A sweeper's roller broom lifts litter up its front side and throws it backward over its top; the wall that guides it there spans 610 mm between two steel side plates and meets a steel deck 400 mm above the floor. Measured from the floor below the broom's axis, the 280 mm broom turns 140 mm up and can rise by about 50 mm, a 66 mm drinks can must get in underneath from the front, and a rubber flap hangs from four M5 screws 98 mm up, evenly spaced over 560 mm and centred between the plates. Ahead of the wall a 90 mm motor moves with the broom's arm, and at its nearest its centre is 182 mm ahead and 321 mm up. Grit scours the wall all day; 300 a year.

Litter has to be led up and then back, which two bends in one sheet can do. I laser-cut and bend 3 mm mild steel, weld it between the side plates and under the deck, and coat it with the chassis. That thickness leaves something for grit to wear.

The front stands 13 mm from the bristles, close enough to keep litter moving with them. It ends 85 mm above the floor, so a can has 19 mm to spare.

At 273 mm up the wall leans back at 45 degrees. Carried straight on to the deck, it would run into the motor when the arm swings fully down; leaning, it clears the motor by about 7 mm. The raised broom still has some 26 mm to the slope. Four 5.5 mm holes near the lower edge take the flap's screws.

The model, in FreeCAD:

```python
"""Broom hood. x: the sweeper's left, y: its rear, z: up; the origin lies on the floor, 372 mm behind the broom's axis."""

import math

import FreeCAD as App
import Part
from FreeCAD import Vector

T2 = 3.04  # sheet
BEND_R = 3.5
BAY = 305
DECK = 400
HOOD_Y = -525
HOOD_LOW = 85
LITTER_FLAP_Z = 98
FLAP_LONG = 2 * BAY - 10
X, Y = Vector(1, 0, 0), Vector(0, 1, 0)


def rod(at, way, d, length):
    return Part.makeCylinder(d / 2, length, at, way)


def across(points, x0, x1):
    """A side view (y, z) drawn out along x."""
    corners = [Vector(x0, y, z) for y, z in points]
    return Part.Face(Part.makePolygon(corners + corners[:1])).extrude(X * (x1 - x0))


def round_bends(shape, points, r):
    """Rounds the edges along x that pass through the points (y, z)."""
    edges = [e for e in shape.Edges
             if any(e.CenterOfMass.distanceToPoint(Vector(0, y, z)) < 0.01 for y, z in points)]
    return shape.makeFillet(r, edges)


def flap_screws(z):
    return [((FLAP_LONG - 40) * (k / 3 - 0.5), z) for k in range(4)]


# One face of the sheet runs through these points, the other lies T2 in front
inner = [(HOOD_Y, HOOD_LOW), (HOOD_Y, 273), (HOOD_Y + 100, 373), (HOOD_Y + 100, DECK)]
mitre = T2 * math.tan(math.radians(22.5))  # both bends turn by 45 degrees
outer = [(y - T2, z + rise) for (y, z), rise in zip(inner, (0, mitre, mitre, 0))]

hood = across(inner + outer[::-1], -BAY, BAY)
hood = round_bends(hood, [inner[1], outer[2]], BEND_R)
hood = round_bends(hood, [outer[1], inner[2]], BEND_R + T2)
hood = hood.cut([rod(Vector(x, HOOD_Y - T2, z), Y, 5.5, T2) for x, z in flap_screws(LITTER_FLAP_Z)])

result = hood
Part.show(result)
```
